A lamp's shade hangs on a ball that tilts in this housing, and the housing itself rolls on the arm. Datum: ball centre, nose forward.

- Ball 12.1 mm. Its stem is 8.5 mm thick, with flats 6.4 mm apart from 4.2 mm out. The stem's foot, 12 mm across with the same flats, has its underside 7.7 mm from the centre.
- The ball goes in from behind, foot first, and must not come out of the front.
- Tilt 65° each way in one plane, with firm stops.
- Behind the ball: a spring stack of 460 N, then a 12.1 mm head, then a gland ring, M13 × 0.75 and 5.5 mm thick, flush with the rear at 25.5 mm. The ring needs 2 mm of travel forward for setting.
- An M3 stop screw enters 12.85 mm behind the centre, square to the tilt plane.
- Moment on the stem: 2.4 N m (10 N at the shade's lip plus weight).
- Visible, black. 4,000 a year.

A round mouth wide enough for 65° of tilt would reach past the ball's equator and let it go. So the mouth is a slot, 6.6 mm wide, cut right across a round nose: the flats pass with 0.2 mm of play, while the cheeks on either side hold the ball.

The slot's floors slope at 65° to the axis, so the stem lies along them at its stops instead of striking an edge. They are hollowed, which leaves no sharp root in the cheeks.

The outside is 15 mm, so the nose clears the foot by 0.2 mm. The 12.2 mm bore passes ball and foot from behind and leaves a 1.4 mm wall. At the gland's thread, tapped 7.5 mm deep for the setting travel, 1 mm remains. The stop screw gets fewer than three pitches in that 1.4 mm, a weak point that limits its tightening.

It is turned from free-cutting steel; seat, slot and a shallow flat on one side of the nose are milled. Bore and slot stay free of paint.

The part in CadQuery (millimetres):

```python
"""Swivel housing. About the ball's centre, nose to +z."""

from math import radians, sin, tan
import cadquery as cq

HOUSING_D, HOUSING_L, FLAT_L, FLAT_DEEP = 15, 25.5, 5.3, 0.5
HOUSING_BORE, SLOT_W, SLOT_R, TILT_STOP = 12.2, 6.6, 2.8, 65  # the stem lies along the slot's sloping floors at its stops
GLAND_D = 13
GLAND_L = 5.5
GLAND_TAP = 7.5
GLAND_SEAT = 11.6
COLLAR_D = 9.4
HEAD_T = 6
STEP_H = 4.5
STOP_SCREW = 3
STEM_D = 8.5
HEAD_BACK = HOUSING_L - GLAND_L + (GLAND_SEAT - COLLAR_D) / 2
SLIP_BACK = HEAD_BACK - HEAD_T - STEP_H
STOP_BACK = SLIP_BACK + STEP_H / 2
SLOT_RISE = 1 / tan(radians(TILT_STOP))
SLOT_LOW = STEM_D / 2 / sin(radians(TILT_STOP)) - SLOT_R * SLOT_RISE  # where the two slopes start, on the axis

top = HOUSING_D * SLOT_RISE - SLOT_LOW

housing = cq.Workplane("XY").circle(HOUSING_D / 2).extrude(-HOUSING_L)
housing = housing.union(cq.Workplane("XY").sphere(HOUSING_D / 2))
housing = housing.cut(cq.Workplane("XY").sphere(HOUSING_BORE / 2))
housing = housing.cut(cq.Workplane("XY").circle(HOUSING_BORE / 2).extrude(-HOUSING_L))
housing = housing.cut(
    cq.Workplane("XY", origin=(0, 0, -HOUSING_L)).circle(GLAND_D / 2).extrude(GLAND_TAP)
)

slot = (
    cq.Workplane("XZ")
    .polyline([(0, -SLOT_LOW), (HOUSING_D, top), (0, HOUSING_D), (-HOUSING_D, top)])
    .close()
    .extrude(SLOT_W / 2, both=True)
)
housing = housing.cut(slot)

floor = cq.Face.makeFromWires(
    cq.Workplane("XY", origin=(0, 0, -SLOT_LOW)).slot2D(SLOT_W, 2 * SLOT_R, 90).val()
)
for side in (1, -1):  # the floors are hollow, so that the cheeks have no sharp root
    slope = cq.Vector(side, 0, SLOT_RISE) * HOUSING_D
    housing = housing.cut(cq.Workplane(obj=cq.Solid.extrudeLinear(floor, slope)))

flat = cq.Workplane("XY", origin=(HOUSING_D - FLAT_DEEP, 0, -FLAT_L)).box(
    HOUSING_D, HOUSING_D, HOUSING_D, centered=(True, True, False)
)
housing = housing.cut(flat)

stop_hole = (
    cq.Workplane("XZ", origin=(0, 0, -STOP_BACK)).circle(STOP_SCREW / 2).extrude(-HOUSING_D)
)
housing = housing.cut(stop_hole)

result = housing
```
